- Holds small parts and spare fittings round the stand of a bench-top robot.
- Datum: the centre of the stand's column, a 120 mm square tube with 8 mm corner radii. The tray is fixed to it for good, its underside 60 mm over the bench.
- Four M16 floor studs stand at ±110 mm both ways. Their nuts sit on a flange 40 mm below the tray and must stay within a spanner's reach.
- The robot's cups sweep 46 mm above the tray's underside.
- Room: 450 mm across, 220 mm to the front, 150 mm to the rear.
- A 220 mm square plate lies above, centred on the column.
- Someone may lean on the middle of a side with 200 N.
- Indoors, dry, touched by hands; 1,000 a year.

The tray has to carry a leaning hand from one joint at the column. I cut it from 3 mm S355 and fold up three walls, 30 mm high, so the cups clear them by 16 mm. A 200 N push 140 mm from the column, over 120 mm of joint, gives 200 × 140 / (120 × 3² / 6) = 156 MPa, well under yield.

The floor has a slot 121 mm wide, open to the rear. Its end butts on the column's front face, 0.5 mm a side lets it slip on, and front and sides are welded. The floor stops 90 mm behind the centre, short of the rear studs; the front nuts are reached from underneath. The side walls run on 38 mm past the floor. Outside, it measures 400 × 320 mm.

Two 6.6 mm holes hold the tray down while its edges are chamfered. They lie under the plate above, where they don't show.

CAD program (CadQuery, mm):

```python
"""Tray. x points to the front and z up; the origin is on the underside, 30 mm in front of the column's centre, which stands at x = STAND_X."""

import cadquery as cq

CLEAR = {3: 3.4, 4: 4.5, 5: 5.5, 6: 6.6, 8: 9, 10: 11}  # ISO 273
STAND_X = -30
COLUMN = 120
COLUMN_R = 8
TRAY_W, TRAY_BACK, TRAY_FRONT, TRAY_SIDE_BACK = 400, -120, 162, -158
TRAY_H = 30
TRAY_T = 3
TRAY_GAP = 0.5
TRAY_HOLES = [(55, y) for y in (-85, 85)]  # under the stand's top; they hold the tray down while its edges are chamfered

bend, half = 2 * TRAY_T, TRAY_W / 2


def bent_strip(workplane, outside):
    """The section of a bent sheet whose wall has its outer face at outside; the inside radius is one thickness."""
    return (
        workplane.moveTo(outside - 2 * bend, 0)
        .lineTo(outside - bend, 0)
        .tangentArcPoint((outside, bend), relative=False)
        .lineTo(outside, TRAY_H)
        .lineTo(outside - TRAY_T, TRAY_H)
        .lineTo(outside - TRAY_T, bend)
        .tangentArcPoint((outside - bend, TRAY_T), relative=False)
        .lineTo(outside - 2 * bend, TRAY_T)
        .close()
    )


def tray_floor():
    """The flat floor between the bends, slotted for the column."""
    slot = (
        cq.Workplane("XY", origin=(STAND_X + COLUMN / 2 - TRAY_W / 2, 0, 0))
        .rect(TRAY_W, COLUMN + 2 * TRAY_GAP)
        .extrude(TRAY_T)
        .edges("|Z")
        .fillet(COLUMN_R)
    )
    return (
        cq.Workplane("XY", origin=(TRAY_BACK, 0, 0))
        .box(TRAY_FRONT - bend - TRAY_BACK, TRAY_W - 2 * bend, TRAY_T, centered=(False, True, False))
        .cut(slot)
        .faces(">Z")
        .workplane(origin=(0, 0, 0))
        .pushPoints(TRAY_HOLES)
        .hole(CLEAR[6])
    )


side = bent_strip(cq.Workplane("YZ", origin=(TRAY_BACK, 0, 0)), half).extrude(TRAY_FRONT - bend - TRAY_BACK)
side = side.union(  # the side walls run on past the floor
    cq.Workplane("XY", origin=(TRAY_SIDE_BACK, half - TRAY_T, bend))
    .box(TRAY_BACK - TRAY_SIDE_BACK, TRAY_T, TRAY_H - bend, centered=False)
)
front = bent_strip(cq.Workplane("XZ"), TRAY_FRONT).extrude(half - bend, both=True)

result = tray_floor().union(side).union(side.mirror("XZ")).union(front)
```
